- **Job:** closes the front of a bolt press's enclosure below an overhanging wire-feed housing, and helps to carry that housing.
- **Datum:** lower left corner of the outer face, seen from outside; x to the right, y inward, z up.
- **Below:** the base deck at z = 0, with one M10 thread at x = 525, y = 33.
- **Above:** the housing's sheet floor, underside at z = 427.7. Housing and floor weigh about 90 kg and reach 450 mm out.
- **Left:** a wall panel ends at x = 0 with a flange 50 deep.
- **Right:** at x = 1,050 stands the free edge of the side wall's flange, its face 4.6 behind y = 0.
- **Environment:** indoors, oil mist, vibration from 120 strokes a minute.
- **Quantity:** 20 a year.

The panel has to fill 1,050 x 427.7 mm and offer an edge to join on all four sides, one of them under a 90 kg overhang. A flat plate would need separate angles for that. I fold one 2.28 mm S235 sheet into a shallow tray with 50 mm flanges all round. The top flange lies under the housing's floor, the side flanges stand against the neighbours, and the bottom one sits on the deck.

At 20 a year, laser cutting and a press brake need no tooling of their own. The bends have an inside radius of one sheet thickness. Reliefs at the corners keep the bends from tearing into each other, and the flanges meet there for a weld.

One 11 mm hole in the bottom flange, 33 mm behind the face, takes the M10 screw. One is enough, since the welds to the neighbours hold the rest. Paint follows.

CAD program (build123d, mm):

```python
"""Low front panel."""

import math
from build123d import *

SHEET = 2.28
TREAD = 3.04
TUBE, TUBE_WALL = 50.8, 3
BASE_TOP = 300
REAR_X, BAY_X, STEP_X, FRONT_X, TOWER_X = -4150, -1260, 880, 1400, 1850
DRIVE_Y = -2230
NEAR_Y = -1380
APRON_Y = -1340
HOOD_Y = -1325
TOWER_Y = -80
FEED_Y = 1020
FAR_Y = 1400
ROOF = 2400
HIGH_ROOF = 2500
TOWER_Z = 730
FLANGE = 50
GLAND = 50
BEND = 2 * SHEET  # at a corner one panel stops short by the bend of the other
DOORWAY = 2700  # over the posts of a double door
FAR_PANEL = (STEP_X - REAR_X - DOORWAY - 2 * BEND) / 3
WALL_H = ROOF - SHEET - BASE_TOP
HIGH_WALL_H = HIGH_ROOF - SHEET - BASE_TOP
NEAR_TRACK_Z = 1190
BEAM_Y = FEED_Y - FLANGE - TUBE  # roof beam's near side
ARM_X = -1365
ADD, CUT = Mode.ADD, Mode.SUBTRACT
AXES = {"X": Vector(1, 0, 0), "Y": Vector(0, 1, 0), "Z": Vector(0, 0, 1)}
PITCH_OF = {4: 0.7, 5: 0.8, 6: 1, 8: 1.25, 10: 1.5, 12: 1.75, 16: 2, 20: 2.5, 24: 3, 30: 3.5, 36: 4}
CLEAR_OF = {4: 4.5, 5: 5.5, 6: 6.6, 8: 9, 10: 11, 12: 13.5, 16: 17.5, 20: 22, 24: 26, 30: 33, 36: 39}


def point(axis, along, u=0, v=0):
    """Across X, u and v are y and z; across Y, x and z; across Z, x and y."""
    return {"X": (along, u, v), "Y": (u, along, v), "Z": (u, v, along)}[axis]


def across(axis, along):
    return {"X": Plane.YZ.offset(along), "Y": Plane.XZ.offset(-along), "Z": Plane.XY.offset(along)}[axis]


def facing(way, x=0, y=0, z=0):
    """A place whose own z points that way."""
    return Location((x, y, z), {"+X": (0, 90, 90), "-X": (0, -90, -90), "+Y": (-90, 0, 180), "-Y": (90, 0, 0), "+Z": (0, 0, 0), "-Z": (180, 0, 0)}[way])


def polar(r, angle, about=(0, 0)):
    return about[0] + r * math.cos(math.radians(angle)), about[1] + r * math.sin(math.radians(angle))


def bearing_of(a, b):
    return math.degrees(math.atan2(b[1] - a[1], b[0] - a[0]))


def grid(us, vs):
    return [(u, v) for u in us for v in vs]


def path(corners, closed=False):
    """Lines through corners (u, v) or (u, v, radius)."""
    runs = []
    for k, c in enumerate(corners):
        p, r = c[:2], c[2] if len(c) > 2 else 0
        if r:
            back, on = bearing_of(p, corners[k - 1]), bearing_of(p, corners[(k + 1) % len(corners)])
            half = ((on - back + 180) % 360 - 180) / 2
            leg = r / abs(math.tan(math.radians(half)))
            runs.append((polar(leg, back, p), polar(math.hypot(leg, r) - r, back + half, p), polar(leg, on, p)))
        else:
            runs.append((p,))
    with BuildLine() as line:
        for k, run in enumerate(runs):
            if (k or closed) and math.dist(runs[k - 1][-1], run[0]) > 1e-6:
                Line(runs[k - 1][-1], run[0])
            if len(run) == 3:
                ThreePointArc(*run)
    return line.wire()


def raise_face(axis, a, b, face, mode=ADD):
    with BuildSketch(across(axis, min(a, b))) as sketch:
        add(face)
    extrude(sketch.sketch, abs(b - a), dir=AXES[axis], mode=mode)


def prism(axis, a, b, corners, mode=ADD):
    raise_face(axis, a, b, Face(path(corners, True)), mode)


def block(xs, ys, zs, mode=ADD):
    with Locations((min(xs), min(ys), min(zs))):
        Box(*(abs(s[1] - s[0]) for s in (xs, ys, zs)), align=Align.MIN, mode=mode)


def boss(axis, a, b, d, *at, mode=ADD):
    with Locations(*[facing("+" + axis, *point(axis, (a + b) / 2, *p)) for p in at or [(0, 0)]]):
        Cylinder(d / 2, abs(b - a), mode=mode)


def bore(axis, a, b, d, *at):
    boss(axis, a, b, d, *at, mode=CUT)


def beside(line, gap, radius=0):
    """The corners of a line that runs gap to the left of another, whose bends have that radius."""
    corners = []
    for k, p in enumerate(line):
        come = bearing_of(line[k - 1], p) if k else bearing_of(p, line[1])
        turn = (bearing_of(p, line[k + 1]) - come + 180) % 360 - 180 if k + 1 < len(line) else 0
        r = radius - math.copysign(1, turn) * gap if abs(turn) > 1e-6 else 0
        corners.append((*polar(gap / math.cos(math.radians(turn / 2)), come + turn / 2 + 90, p), r))
    return corners


def folded(axis, a, b, line, t=SHEET, radius=None):
    """Sheet that lies to the left of the line, bent at an inside radius of one thickness unless another is given."""
    middle = [c[:2] for c in beside(line, t / 2)]
    r = (radius or t) + t / 2
    prism(axis, a, b, beside(middle, -t / 2, r) + beside(middle, t / 2, r)[::-1])


def tray(w, h, depth=FLANGE, t=SHEET):
    """A panel from the origin along x and z, its face at y = 0, all four edges folded toward +y; the flanges meet for a corner weld."""
    gap, relief = t + 0.2, 2.5 * t
    folded("Z", relief, h - relief, [(0, depth), (0, 0), (w, 0), (w, depth)], t)
    folded("X", relief, w - relief, [(depth, h), (0, h), (0, 0), (depth, 0)], t)
    with Locations((0, 0, 0), (w - t, 0, 0)):
        block((0, t), (relief, depth), (gap, h - gap))
    with Locations((0, 0, 0), (0, 0, h - t)):
        block((gap, w - gap), (relief, depth), (0, t))


class Screws:
    """A set of screws that point one way: their heads bear at seat, and the tapped piece begins at face."""

    def __init__(self, kind, d, length, way, seat, face, at):
        self.kind, self.d, self.length, self.seat, self.face, self.at = kind, d, length, seat, face, at
        self.way, self.axis, self.sign = way, way[1], int(way[0] + "1")
        self.name, self.hole, self.counterbore = f"{kind} M{d}x{length}", CLEAR_OF[d], round(1.5 * d + 3)

    def clear(self, sunk=0):
        bore(self.axis, self.seat, self.face, self.hole, *self.at)
        if sunk:
            bore(self.axis, self.seat, self.seat - self.sign * sunk, self.counterbore, *self.at)

    def tap(self, through=0):
        depth = through or self.length - self.sign * (self.face - self.seat) + (5.5 if self.d > 24 else 3.2) * PITCH_OF[self.d]  # room for the tap's lead
        bore(self.axis, self.face, self.face + self.sign * depth, self.d, *self.at)

    def places(self):
        return [facing("+-"[self.sign > 0] + self.axis, *point(self.axis, self.seat, *p)) for p in self.at]


CAP = "Cap screw"
BUTTON = "Button screw"


def wall_place(x, y, turn, z=BASE_TOP):
    return Location((x, y, z), (0, 0, turn))


REAR_PANEL = (FAR_Y - FLANGE - DRIVE_Y - TUBE) / 3
FAR_DOORS_X, APRON_SPLIT = STEP_X - BEND - FAR_PANEL, -480
WALLS = {  # width, height and places of the panels that stand on the base
    "Corner panel": (BAY_X - BEND - REAR_X - DOORWAY, WALL_H, [wall_place(REAR_X + DOORWAY, DRIVE_Y, 0)]),
    "Bay panel": (HOOD_Y - 5 - DRIVE_Y - FLANGE, WALL_H, [wall_place(BAY_X, DRIVE_Y + FLANGE, 90)]),
    "Apron panel": (APRON_SPLIT - BAY_X, NEAR_TRACK_Z - BASE_TOP, [wall_place(BAY_X, APRON_Y, 0)]),
    "Chute panel": (STEP_X - APRON_SPLIT, NEAR_TRACK_Z - BASE_TOP, [wall_place(APRON_SPLIT, APRON_Y, 0)]),
    "Gauge panel": (FRONT_X - BEND - STEP_X, HIGH_WALL_H, [wall_place(STEP_X, NEAR_Y, 0)]),
    "Front panel": (TOWER_Y - NEAR_Y - FLANGE, HIGH_WALL_H, [wall_place(FRONT_X, NEAR_Y + FLANGE, 90)]),
    "Low front panel": (FEED_Y - FLANGE - TOWER_Y, TOWER_Z - SHEET - BASE_TOP, [wall_place(FRONT_X, TOWER_Y, 90)]),
    "Feed side panel": (FRONT_X - BEND - STEP_X, HIGH_WALL_H, [wall_place(FRONT_X - BEND, FEED_Y, 180)]),
    "Return panel": (FAR_Y - FEED_Y, WALL_H, [wall_place(STEP_X, FEED_Y - FLANGE, 90)]),
    "Far panel": (FAR_PANEL, WALL_H, [wall_place(x, FAR_Y, 180) for x in (STEP_X - BEND, FAR_DOORS_X - DOORWAY, FAR_DOORS_X - DOORWAY - FAR_PANEL)]),
    "Rear panel": (REAR_PANEL, WALL_H, [wall_place(REAR_X, FAR_Y - FLANGE - k * REAR_PANEL, 270) for k in range(3)]),
}


def foot_screws(name):
    width = WALLS[name][0]
    return Screws(CAP, 10, 25, "-Z", SHEET, 0, [(width / 2, 33)])  # the panels are welded into one ring


ROOF_SHEET = 900
ROOF_T = TREAD
ROOF_GAP = 1
ROOF_SEAMS = [REAR_X - BEND + k * (ROOF_SHEET + ROOF_GAP) for k in range(3)]


def roof_screws(z, at, t=SHEET):
    return Screws(BUTTON, 5, 10, "-Z", z - SHEET + t, z - SHEET, at)


DRIVE_ROOF_HOLES = grid((150, ROOF_SHEET - 150), (DRIVE_Y + 25, FAR_Y - 25)) + [(ROOF_SHEET / 2, BEAM_Y + 25)]
ARM_ROOF_HOLES = [(ROOF_SEAMS[2] + x, y) for x, y in DRIVE_ROOF_HOLES] + [(ARM_X, -300)]
DRIVE_ROOF_SCREWS = roof_screws(ROOF, [(seam + x, y) for seam in ROOF_SEAMS[:2] for x, y in DRIVE_ROOF_HOLES] + ARM_ROOF_HOLES, ROOF_T)
FRONT_ROOF_SCREWS = roof_screws(HIGH_ROOF, [((STEP_X + FRONT_X) / 2, NEAR_Y + 25), ((STEP_X + FRONT_X) / 2, FEED_Y - 25), (FRONT_X - 25, -700),
                                            (STEP_X + 25, (NEAR_Y + FEED_Y) / 2), *grid([TOWER_X - 25], (100, 840))])


def roof_holes(*places):
    """Tapped holes for the roof's screws in a piece that stands at these places."""
    with Locations(*[place.inverse() for place in places]):
        for screws in (DRIVE_ROOF_SCREWS, FRONT_ROOF_SCREWS):
            screws.tap(TUBE_WALL)


def wall(name):
    width, height, places = WALLS[name]
    tray(width, height)
    foot_screws(name).clear()
    if height >= WALL_H:
        roof_holes(*places)
    if name in WALL_GLANDS:
        with Locations(places[0].inverse() * WALL_GLANDS[name]):
            bore("Z", -SHEET, 0, GLAND + GLAND_PLAY)


WALL_GLANDS = {"Chute panel": facing("-Y", 760, APRON_Y, 400), "Feed side panel": facing("+Y", 1300, FEED_Y, 400)}
GLAND_PLAY = 0.5
name = "Low front panel"

with BuildPart() as panel:
    wall(name)

result = panel.part
```
